The drone needs a vessel for 30 litres of pesticide mix. Datum: the vessel's middle, z = 0 on top of two frame rails.

The rails run along y, their inner faces at x = ±145 and outer at ±175. Each has a 10 mm thick pad on top, 24 × 160 mm. A 6 mm rubber buffer on each inner face, 76 mm long and from z = -38 to -14, leaves 278 mm between the two. Stops face the vessel at y = ±141 below rail level, and the battery stands at y = -165. At the far end the deck and its cover begin at y = 168. M5 bolts come through the rails at y = ±72, z = -32, in 8 mm sleeves that end at x = ±137. The vessel is lowered in from above.

It needs two filler openings for 90 mm screw caps with 5 mm pitch, reachable from either side, and a bottom outlet for a 48 × 5 mm screw fitting. Nothing of it may hang below z = -390.

A hard landing triples the liquid's weight, to 880 N. Sun, chemicals, daily rinsing. 400 a year.

HDPE stands up to the chemicals and, in a UV-stabilised grade, to the sun, and rotomoulding makes a closed hollow body from a cheap mould, which suits 400 a year. The wall is 3 mm.

A shoulder 352 mm wide rests on the pads, and a narrower body hangs between the rails. The body tapers from about 280 to 248 mm wide at its floor, so it finds its way down between them. Beside the buffers it is drawn 277 mm wide at most, which leaves 0.4 mm a side. Rotomoulding holds such a width only to about 1%, or 1.4 mm a side, so a large vessel meets the rubber about 20 mm before it is down and must be pressed home. The thin wall and the rubber give way by the missing 1 mm. Together they hold roughly 34 litres to the brim, leaving air above 30. The shoulder's rounded edge leaves about 17 mm of each pad's width in use, so the landing load presses with 880 / (2 × 17 × 160) = 0.16 MPa.

The roof slopes by 37 degrees on each side and carries one filler neck per slope. The outlet is in the middle of the floor. Threads are moulded on all three necks, and the two filler threads are then skimmed to size.

Bolts enter threaded inserts in four blind pockets, 9 mm wide and 14 deep, so the wall stays unbroken. The inserts are 15 mm long and stand 1 mm proud, where the bolts' sleeves meet them. The mould parts across the middle, and the flanks fall away from it by 1.5 degrees. Two grooves cross the roof, and a channel runs down the far wall. The grooves are 10 mm deep and, like the 14 mm pockets, lie across the draw of the mould's halves, which would catch in them. So the mould has a loose bar for each of the two grooves, drawn upward, and a pin for each of the four pockets, drawn sideways. All six are taken out before the halves part.

The part in CadQuery (millimetres):

```python
"""Tank. x and y run from the vessel's middle; z = 625 here is the top of the rails, the brief's z = 0."""

import math
import cadquery as cq

SIDES = (-1, 1)
UP = cq.Vector(0, 0, 1)
ARM_Z = 605
BOX_H, BOX_W, BOX_WALL = 40, 30, 2
FRAME_TOP = ARM_Z + BOX_H / 2
RAIL_X = 160
RAIL_OUT = RAIL_X + BOX_W / 2
CRUSH_SLEEVE = (8, 5.5, BOX_H - BOX_WALL)  # outside, bore and length of the sleeve round each bolt, from the rail's outer face to the insert
PAD_T = 10
TANK_BOLT_Y = 72
TANK_BOLT_Z = 593
INSERT_D = 9  # a pin in the mould forms each pocket, and is drawn sideways before the halves part
INSERT_L = 15
INSERT_X = RAIL_OUT - CRUSH_SLEEVE[2]
TANK_WALL, TANK_R, SUMP_R, SUMP_CORNER = 3, 10, 14, 22
TANK_HALF_X = 176
TANK_HALF_Y = 156
TANK_CORNER = 34
TANK_SEAT, TANK_EAVE, TANK_TOP, TANK_RIDGE_X = FRAME_TOP + PAD_T, 726, 792, 88
TANK_BEVEL_Y, TANK_BEVEL_Z = 48, 26
TANK_FLOOR, TANK_WAIST, TANK_FOOT = 284, (141, 140), (124, 132)
TANK_GROOVES, GROOVE_W, GROOVE_DEPTH = (-62, 62), 56, 10  # a loose bar in the mould forms each, and is drawn upward before the halves part
CHANNEL_W, CHANNEL_DEPTH = 120, 26
TANK_DRAFT = 1.5
SLOPE = math.degrees(math.atan2(TANK_TOP - TANK_EAVE, TANK_HALF_X - TANK_RIDGE_X))
NECK_D, NECK_H, NECK_MOUTH = 86, 20, 68
NECK_PITCH = 5
BEAD_H = 2.4
BEAD_Z = 5
OUTLET_D = 44
OUTLET_H = 20
OUTLET_MOUTH = 24
OUTLET_BEAD_H = 1.8
NECK_TURNS = 2


def tan(degrees):
    return math.tan(math.radians(degrees))


def both_sides(half):
    """A whole outline from its +x half."""
    return half + [(-x, y) for x, y in reversed(half)]


def shrunk(points, distance):
    """An anticlockwise polygon with its sides moved inward."""
    corners = [cq.Vector(*point) for point in points]
    normals = [UP.cross(b - a).normalized() for a, b in zip(corners, corners[1:] + corners[:1])]
    moved = [corner + (a + b) * (distance / (1 + a.dot(b))) for corner, a, b in zip(corners, normals[-1:] + normals, normals)]
    return [(corner.x, corner.y) for corner in moved]


def outline(points, z, radii):
    """A polygon with rounded corners: one radius for each corner."""
    corners = [cq.Vector(*point) for point in points]
    arcs = []
    for before, corner, after, r in zip(corners[-1:] + corners[:-1], corners, corners[1:] + corners[:1], radii):
        a, b = (before - corner).normalized(), (after - corner).normalized()
        half = a.getAngle(b) / 2
        reach = r / math.tan(half)
        middle = corner + (a + b).normalized() * (r / math.sin(half) - r)
        arcs.append((corner + a * reach, middle, corner + b * reach))
    wire = cq.Workplane("XY", origin=(0, 0, z)).moveTo(arcs[-1][2].x, arcs[-1][2].y)
    for (start, middle, end), r in zip(arcs, radii):
        wire = wire.lineTo(start.x, start.y)
        if r:
            wire = wire.threePointArc((middle.x, middle.y), (end.x, end.y))
    return wire.close().val()


def neck_frame(side):
    return (
        cq.Location((side * (TANK_HALF_X + TANK_RIDGE_X) / 2, 0, (TANK_EAVE + TANK_TOP) / 2))
        * cq.Location((0, 0, 0), (0, 1, 0), side * SLOPE)
        * cq.Location((0, 0, 0), (0, 0, 1), 90 - 45 * side)
    )


SPOUT = cq.Location((0, 0, TANK_FLOOR), (1, 0, 0), 180)


def thread_bead(place, crest_d, turns, height=BEAD_H, tip=1):
    """A coarse thread that starts on a frame's x axis; its root lies inward."""
    r, foot = crest_d / 2, height + 0.3
    section = [(r - depth, side * (tip / 2 + depth * tan(30))) for depth, side in ((0, -1), (0, 1), (foot, 1), (foot, -1))]
    helix = cq.Wire.makeHelix(NECK_PITCH, turns * NECK_PITCH, r)
    bead = cq.Workplane("XZ").polyline(section).close().sweep(helix, isFrenet=True)
    return bead.val().moved(place)


def tank_half(half_x, half_y, corner):
    """Half an octagon whose flanks fall away from the mould's parting at y = 0."""
    flank = half_x - (half_y - corner) * tan(TANK_DRAFT)
    return [(flank - corner, -half_y), (flank, corner - half_y), (half_x, 0), (flank, half_y - corner), (flank - corner, half_y)]


def sump_plan(half_x, half_y, z, inset):
    """The tank's lower body, with the channel in its far wall."""
    half = tank_half(half_x, half_y, SUMP_CORNER) + [(CHANNEL_W / 2, half_y), (CHANNEL_W / 2 - CHANNEL_DEPTH, half_y - CHANNEL_DEPTH)]
    radii = [SUMP_R - inset] * 2 + [0] + [SUMP_R - inset] * 3 + [SUMP_R + inset]
    return outline(shrunk(both_sides(half), inset), z, radii + radii[::-1])


def creased(edge):
    """Whether an edge of the faceted solid lies outside the parting."""
    return any(abs(v.Y) > 0.01 for v in edge.Vertices())


def tank_body(inset=0):
    """The tank as a solid; with an inset, the room in it."""
    plans = [sump_plan(*TANK_FOOT, TANK_FLOOR + inset, inset), sump_plan(*TANK_WAIST, TANK_SEAT + 30, inset)]
    sump = cq.Workplane(obj=cq.Solid.makeLoft(plans, True)).edges("<Z").fillet(TANK_R - inset)

    shoulder = shrunk(both_sides(tank_half(TANK_HALF_X, TANK_HALF_Y, TANK_CORNER)), inset)
    body = (
        cq.Workplane("XY", origin=(0, 0, TANK_SEAT + inset))
        .polyline(shoulder)
        .close()
        .extrude(TANK_TOP - TANK_SEAT - 2 * inset)
    )
    facets = [cq.Plane(neck_frame(side)) for side in SIDES]
    facets += [
        cq.Plane((0, end * TANK_HALF_Y, TANK_TOP - TANK_BEVEL_Z), (1, 0, 0), (0, end * TANK_BEVEL_Z, TANK_BEVEL_Y))
        for end in SIDES
    ]
    for facet in facets:
        body = body.cut(cq.Workplane(facet).workplane(offset=-inset).rect(800, 800).extrude(200))
    body = body.edges().filter(creased).fillet(TANK_R - inset)

    for y in TANK_GROOVES:
        floor, half = TANK_TOP - GROOVE_DEPTH - inset, GROOVE_W / 2 - 1.5 * GROOVE_DEPTH + 0.3 * inset
        trough = [(y + dy, z) for dy, z in both_sides([(half, floor), (half + 24, floor + 16)])]
        body = body.cut(
            cq.Workplane("YZ")
            .polyline(trough)
            .close()
            .extrude(TANK_HALF_X, both=True)
            .edges("|X and <Z")
            .fillet(8 + inset)
        )

    body = body.union(sump)
    seat = body.faces("|Z").filter(lambda face: abs(face.Center().z - TANK_SEAT - inset) < 1).val()
    body = body.newObject(seat.innerWires()[0].Edges()).fillet(1 + 0.65 * inset)

    for place, d, height in [(neck_frame(side), NECK_D, NECK_H) for side in SIDES] + [(SPOUT, OUTLET_D, OUTLET_H)]:
        r, flare = d / 2 - inset, 1 + 0.45 * inset
        neck = (
            cq.Workplane("XZ")
            .polyline([(0, -inset - 1), (r + flare + 1, -inset - 1), (r, flare - inset), (r, height - inset), (0, height - inset)])
            .close()
            .revolve(360, (0, 0), (0, 1))
            .edges(">Z")
            .fillet(2.8)
        )
        body = body.union(neck.val().moved(place))

    inserts = (
        cq.Workplane("YZ", origin=(INSERT_X, 0, TANK_BOLT_Z))
        .pushPoints([(end * TANK_BOLT_Y, 0) for end in SIDES])
        .circle(INSERT_D / 2 + inset)
        .extrude(-(INSERT_L + inset))
    )
    if inset:
        inserts = inserts.faces("<X").edges().fillet(inset)
    body = body.cut(inserts).cut(inserts.mirror("YZ"))

    if not inset:
        rise = cq.Location((0, 0, BEAD_Z))
        for side in SIDES:
            body = body.union(thread_bead(neck_frame(side) * rise, NECK_D + 2 * BEAD_H, NECK_TURNS))
        body = body.union(thread_bead(SPOUT * rise, OUTLET_D + 2 * OUTLET_BEAD_H, NECK_TURNS, OUTLET_BEAD_H))
    return body


tank = tank_body().cut(tank_body(TANK_WALL))
for side in SIDES:
    mouth = cq.Workplane(cq.Plane(neck_frame(side))).workplane(offset=NECK_H).circle(NECK_MOUTH / 2).extrude(-6)
    tank = tank.cut(mouth)
drain = cq.Workplane("XY", origin=(0, 0, TANK_FLOOR - OUTLET_H)).circle(OUTLET_MOUTH / 2).extrude(TANK_WALL)
tank = tank.cut(drain)

result = tank
```
